A row of feelers hangs over passing pallets. Each is pushed aside by a deck board and then falls back to plumb, and a light beam along the row reads them. This part is the feeler's body. Datum: the axis of its fixed 20 mm shaft.

- The pallet's top passes 120 mm below the axis. A roller of 50 mm diameter on an 8 mm shoulder screw touches it, and should be lifted about 10 mm.
- The beam passes 66 mm below the axis and 7 mm upstream. It must be shut at rest and open well before full lift.
- Collars of 32 mm diameter stand 15.6 mm apart on the shaft.
- A steel weight, 38 mm across, has an 8.9 mm spigot, which needs 0.1 mm of play.
- It must come off the shaft by hand, yet not bounce after falling back.
- It runs without lubricant. Forty a year.

Nylon runs dry on steel, so the body needs no bush. It is milled from PA6 plate to 15 mm, which leaves 0.3 mm to each collar.

The roller hole sits 105 mm down: 105 + 25 − 120 gives the 10 mm lift, at a swing of 25°. The body is 50 mm wide where the beam passes, so its edge uncovers the beam at about 16°.

A hook slot, 20.4 mm wide, opens to one side. The finger lifts 17 mm and draws off, and its own weight keeps it on otherwise. The slot ends in a 60° vee, which doubles the friction and stops the finger from swinging on.

The weight's hole is 52 mm down. With the finger lifted, the weight just passes the collar: 52 − 19 − 16.8 − 16 = 0.2 mm. Below the beam the body tapers to a 15 mm radius round the axle.

The model, in build123d:

```python
"""Short finger."""

from math import radians, sin, sqrt
from build123d import *

SHAFT_D = 20
FINGER_W, FINGER_T, SLOT_W, SLOT_R = 50, 15, 20.4, 5
SHORT_ROLLER, SHORT_WEIGHT, SHORT_SLOT, SHORT_TAPER = 105, 52, 27, 65
TIP_R = 15
HOOK_R = SHAFT_D / 2  # the nylon hook runs dry on the shaft; it comes off only when lifted to its mouth and drawn aside
VEE_ANGLE, VEE_CROWN_R = 60, 8
UPPER_SLEEVE_D = 9
SHOULDER_SCREW_D = 8  # ISO 7379 roller axle: shoulder diameter, h8


def pierce(points, d):
    with Locations(*points):
        Circle(d / 2, mode=Mode.SUBTRACT)


def pear(y0, r0, y1, r1):
    """Two circles on the Y axis, joined by their tangents."""
    s = (r0 - r1) / (y1 - y0)
    c, way = sqrt(1 - s * s), 1 if y1 > y0 else -1
    with BuildSketch() as outline:
        with BuildLine():
            a = ThreePointArc((r0 * c, y0 + r0 * s), (0, y0 - way * r0), (-r0 * c, y0 + r0 * s))
            b = ThreePointArc((-r1 * c, y1 + r1 * s), (0, y1 + way * r1), (r1 * c, y1 + r1 * s))
            Line(a @ 1, b @ 0)
            Line(b @ 1, a @ 0)
        make_face()
    return outline.sketch


def hook_slot(depth):
    """From the +X edge in to the middle, and up to a vee seat."""
    flank = sin(radians(VEE_ANGLE / 2))
    top = (HOOK_R - SLOT_W / 2) / flank
    with BuildSketch() as slot:
        add(pear(top, SLOT_W / 2, (HOOK_R - VEE_CROWN_R) / flank, VEE_CROWN_R))
        with Locations((-SLOT_W / 2, -depth)):
            Rectangle(SLOT_W, depth + top, align=Align.MIN)
            Rectangle(FINGER_W, SLOT_W, align=Align.MIN)
        fillet(slot.vertices().sort_by_distance((-SLOT_W / 2, -depth))[0], SLOT_R)
    return slot.sketch


def finger_outline(butt, taper, tip):
    with BuildSketch() as outline:
        with Locations((0, (butt + taper) / 2)):
            SlotCenterToCenter(abs(taper - butt), FINGER_W, rotation=90)
        add(pear(taper, FINGER_W / 2, tip, TIP_R))
    return outline.sketch


with BuildPart() as finger:
    with BuildSketch():
        add(finger_outline(0, -SHORT_TAPER, -SHORT_ROLLER))
        add(hook_slot(SHORT_SLOT), mode=Mode.SUBTRACT)
        pierce([(0, -SHORT_ROLLER)], SHOULDER_SCREW_D)
        pierce([(0, -SHORT_WEIGHT)], UPPER_SLEEVE_D)
    extrude(amount=FINGER_T / 2, both=True)

result = finger.part
```
